Guide for a sprung drive unit that slides up and down by 10 mm either way. Heights are above the floor, in mm.

- Upper end: a plate with its underside at 284 has a recess, 20 in diameter and 3 deep, with a hole for an M8 screw.
- Lower end: a bracket's top face at 90, also with a hole for an M8 screw.
- The unit runs on two dry, PTFE-lined bushes, 20 bore and 20 long, centred at 110 and 264 in the middle position.
- The tyre's push of up to 360 N at the floor loads the lower bush with 620 N and the upper one with 260 N the other way.
- The unit moves at every floor joint, in factory dust, without grease.
- One per vehicle, 40 a year.

Dry bushes wear on a soft or rough post, so the surface matters most here. C45 bright bar is faced, chamfered and tapped, then induction-hardened and ground.

The diameter is 19.95 mm: 0.05 mm of play in the bushes, and the same fit centres the post in the upper recess. The post is 197 mm long, from the recess's floor at 287 to the bracket at 90. Each end has an M8 thread, 18 mm deep, so it is held at both ends and does not work as a cantilever.

With the unit fully up, the lower bush stands 30 mm above the bracket. The bending there stays below 620 N × 30 mm = 18.6 N m, or 24 MPa. The bushes therefore set the diameter, not strength. With no collar or step, the bar is ground in one pass, and the bushes slide on from either end.

The part in CadQuery (millimetres):

```python
"""Long post, from its lower end at z = 0, which is 90 above the floor. Held at both ends: in the upper plate's recess and on the bracket."""

import cadquery as cq

PITCH = {3: 0.5, 4: 0.7, 5: 0.8, 6: 1, 8: 1.25, 10: 1.5, 12: 1, 16: 1.5, 20: 1.5}  # M12, M16 and M20 are fine threads here
LEAD_IN = 0.5  # chamfer on seats and shaft ends
TRAVEL = 10
POST_D = 20
POST_PLAY = 0.05
POST_RECESS = 3
MOUNT_Z = 284
LONG_SLEEVE_ZS = (100, MOUNT_Z - TRAVEL)  # its bushes, 154 apart, carry 2.4 times the tyre's force
LONG_POST_LOW = LONG_SLEEVE_ZS[0] - TRAVEL


def tapped(body, d, face, depth):
    """Blind threads, drilled three pitches deeper."""
    body = body.faces(face).workplane().hole(d, depth)
    return body.faces(face).workplane().hole(round(d - PITCH[d], 1), depth + 3 * PITCH[d])


long = MOUNT_Z + POST_RECESS - LONG_POST_LOW
post = (
    cq.Workplane("XY")
    .circle((POST_D - POST_PLAY) / 2)
    .extrude(long)
    .edges("%CIRCLE")
    .chamfer(LEAD_IN)
)
post = tapped(post, 8, ">Z", 18)
post = tapped(post, 8, "<Z", 18)

result = post
```
